- Holds the low-voltage controller of a server power supply and the sockets for its fan and status lamp. It stands on edge on the main board, along the case's right wall.
- Datum: the card's lower rear corner, on the main board's top.
- A row of 22 angled pins, 0.4 thick at 1.27 pitch, enters the card 3.5 up, from 6.3 to 33.0 forward.
- The lining of the cover is 27.4 up; the front grille begins 64 forward. Mains circuits begin 8.5 behind the datum, so nothing may reach back past it.
- Fan socket: 4 pins of 0.5 at 2 mm, body 10 long. Lamp socket: 2 pins, body 6 long. Both plugs pull off upward, and reach from 1.4 below their pins to 8.2 above.
- Air up to 50 °C. Yearly need 500,000.

The space is tall and thin, so the circuit goes on an upright card of FR4, 1.2 thick and 62 x 25. That leaves 2.4 mm under the lining and 2 mm behind the grille. Four layers give the controller room for its tracks.

The header's holes, 0.7 for 0.4 pins, lie 3.5 above the lower edge as the pins demand. Both sockets sit higher, with their pins 15.5 up. There the plugs end at 23.7, below the card's top edge, and the technician on the line can still draw them off upward before the cover goes on. The sockets are centred 27 and 37 forward, which leaves 2 mm between their bodies.

The corners are rounded by 1 mm for the router. Everything solders from the same side, since header and sockets all stand on the card's inner face.

CAD program (FreeCAD, mm):

```python
"""Management card, drawn lying flat: x runs forward and y up from the datum, z from the outer face to the inner.
The card's rear end (65) and the header's first pin (32) are counted back from the case's front."""

import FreeCAD as App
import Part
from FreeCAD import Vector

CARD_T, CARD_H = 1.2, 25
MANAGEMENT_CARD = (65, 62)
HEADER_Y, HEADER_Z = 32, 3.5
LEAD_PLAY = 0.3
MANAGEMENT_LEADS = [(0, k * 1.27, 0.4) for k in range(22)]
FAN_LEADS, LAMP_LEADS = [(x, 0, 0.5) for x in (-3, -1, 1, 3)], [(x, 0, 0.5) for x in (-1, 1)]
FAN_SOCKET, LAMP_SOCKET = ((27, 15.5), FAN_LEADS), ((37, 15.5), LAMP_LEADS)  # on the management card


def card_leads(card, table):
    """Where a header's pins pass through its card, whose x runs forward from its rear end."""
    return [(card[0] - HEADER_Y - y, HEADER_Z, d) for _, y, d in table]


def upright_card(card, header, *sockets):
    board = Part.makeBox(card[1], CARD_H, CARD_T)
    board = board.makeFillet(1, [e for e in board.Edges if e.BoundBox.ZLength > CARD_T / 2])
    holes = []
    for (x0, y0), table in [((0, 0), card_leads(card, header)), *sockets]:
        diameter = table[0][2] + LEAD_PLAY
        holes += [Part.makeCylinder(diameter / 2, CARD_T, Vector(x0 + x, y0 + y, 0)) for x, y, _ in table]
    return board.cut(holes)


result = upright_card(MANAGEMENT_CARD, MANAGEMENT_LEADS, FAN_SOCKET, LAMP_SOCKET)
Part.show(result)
```
